The front of a sampler tower needs a door through which the user can watch the syringe. Origin: the tower's axis at its lower rim; x negative toward the front, h up.

- The tower is an elliptic tube leaning back 9°: centre x -52 + 0.158h, half width 86 - 0.012h. The door continues its sides
- Door opening: edge at x -90 up to h 200, then curving forward to x -175 at h 324
- Mechanism inside: forward to x -120, up to h 293
- Hinge axis at x -83, y -91; an aluminium hinge strip, h 13.3 to 223.7, offers a 9 mm wide face at x -91
- Latch: a 6 x 3 mm magnet on the tower, its face at x -88, y 87, h 120
- Door sensor: magnetic, at x -74, y 73, top at h 12

It is opened by hand for every syringe change, near solvents. 1,000 a year.

To be seen through and survive daily handling, the door is smoked polycarbonate. Its double curve, which carries on the tower's sides, makes it a moulding, with a 2.5 mm wall. It is less deep than the tower's ellipse, so with the tower's half width its sides would lie inside the tower's at the gap, by 2.7 mm at h 45 and 1.1 mm at h 210. Its half width is therefore greater, by 3 mm at the foot and 1.3 mm at h 210, and comes back to the tower's at the top. Solvent can craze polycarbonate, so splashes must be wiped off.

Its edge follows the opening with a 1 mm gap. A hinge flange that stayed at x -91 over its full width up to h 223.7 would touch the opening's edge, which has come forward to x -91 there too, and could keep the door from shutting. From h 195 up the flange's back is therefore cut at a slant, from y -76 inward. That keeps a gap of 1 to 1.4 mm, and leaves the flange about 1.4 mm thick there at its top; the hinge strip's seat, further out, stays flat. The nose lies at about x -165, well in front of the mechanism. The lower edge rises from h 10 at the sides to about 43 at the nose.

Along the hinge side a flat flange stands out at x -91 and takes the aluminium strip, which is glued on over its full length. Opposite, a 30 mm high finger tab carries the latch magnet, which meets the tower's at x -88. The roots of both are rounded by 1.25 mm against cracking. A small arm reaches inward at h 15, 3 mm above the sensor, and carries a magnet on top, so the sampler knows when the door is shut. The lower edge starts its steep rise only at x -112, so that the arm's full width roots in the wall.

The model, in CadQuery:

```python
"""Tower door."""

import math
import cadquery as cq


def tan(angle):
    return math.tan(math.radians(angle))


SHELL_C, SHELL_B, SHELL_LEAN, SHELL_TAPER = -52, 86, 9, 0.012
ARCH = ((-90, 200), (-93, 238), (-100, 263), (-111, 283), (-127, 299), (-149, 314), (-175, 324))
DOOR_NOSE = ((0, -162, 3), (45, -164, 2.9), (130, -165, 2.4), (210, -163, 1.3), (270, -158, 0.7), (340, -150, 0))  # height, x, half width beyond the tower's
DOOR_FOOT, DOOR_GAP, DOOR_T = ((-90, 10), (-112, 11), (-135, 31), (-170, 46)), 1, 2.5
LEAF_AT = (-83, -91)
LEAF_H = (13.3, 223.7)
LATCH_Y, LATCH_H = 87, 120
FOOT_SENSORS = ((-70, -56), (-72, 73))
DOOR_FLAG_H, DOOR_FLAG_ROOT, DOOR_FLAG_DRAFT = (15, 18.2), DOOR_FOOT[1][0] - 4, 0.6


def block(x, y, z):
    size = [abs(b - a) for a, b in (x, y, z)]
    return cq.Workplane("XY", origin=(min(x), min(y), min(z))).box(*size, centered=False)


def shell_section(h, inset=0):
    """Centre and half width of the leaning tube at a height."""
    return SHELL_C + h * tan(SHELL_LEAN), SHELL_B - SHELL_TAPER * h - inset


def archway(forward, foot):
    """All that lies in front of the door's arch, moved forward."""
    arch = [(x - forward, h - forward * (k > 2)) for k, (x, h) in enumerate(ARCH)]
    low = [(arch[0][0], foot[0][1]), *foot[1:], (-230, foot[-1][1])]
    return (
        cq.Workplane("XZ")
        .moveTo(*arch[0])
        .spline(arch[1:], tangents=[(0, 1), (-1, 0.3)], includeCurrent=True)
        .polyline([(-230, arch[-1][1]), *reversed(low)], includeCurrent=True)
        .close()
        .extrude(120, both=True)
    )


def door_body(inset):
    sections = []
    for h, nose, wider in DOOR_NOSE:
        c, b = shell_section(h, inset)
        plane = cq.Workplane("XY", origin=(c, 0, h - inset * (h == 0)))
        sections.append(plane.ellipse(c - nose - inset, b + wider).val())  # flush with the tower at the gap
    return cq.Workplane(obj=cq.Solid.makeLoft(sections))


DOOR_EDGE = ARCH[0][0] - DOOR_GAP

part = (
    door_body(0)
    .intersect(archway(DOOR_GAP, DOOR_FOOT))
    .union(block((DOOR_EDGE - DOOR_T, DOOR_EDGE), (LEAF_AT[1] - 2, -60), LEAF_H))  # flange for the hinge leaf
    .union(block((DOOR_EDGE - DOOR_T, DOOR_EDGE), (60, LATCH_Y + 5), (LATCH_H - 15, LATCH_H + 15)))  # finger tab
    .cut(door_body(DOOR_T))
)

# the roots of flange and tab
part = (
    part.edges()
    .filter(
        lambda e: abs(e.Center().x - (DOOR_EDGE - DOOR_T)) < 0.01
        and abs(e.Center().y) < 85
        and e.BoundingBox().zlen > 2 * DOOR_T
    )
    .fillet(DOOR_T / 2)
)

# beside the leaf's seat the flange gives way to the arch
part = part.cut(
    cq.Workplane("XZ", origin=(0, -60, 0))
    .polyline([(DOOR_EDGE + 0.4, 185), (DOOR_EDGE - 1.4, 230), (DOOR_EDGE + 0.4, 230)])
    .close()
    .extrude(16)
)

# carries a magnet over the door sensor
x, y = FOOT_SENSORS[1]
flag = (
    cq.Workplane("YZ", origin=(DOOR_FLAG_ROOT, y, sum(DOOR_FLAG_H) / 2))
    .rect(6, DOOR_FLAG_H[1] - DOOR_FLAG_H[0])
    .extrude(x - DOOR_FLAG_ROOT, taper=DOOR_FLAG_DRAFT)
    .intersect(door_body(DOOR_T / 2))
)

result = part.union(flag)
```
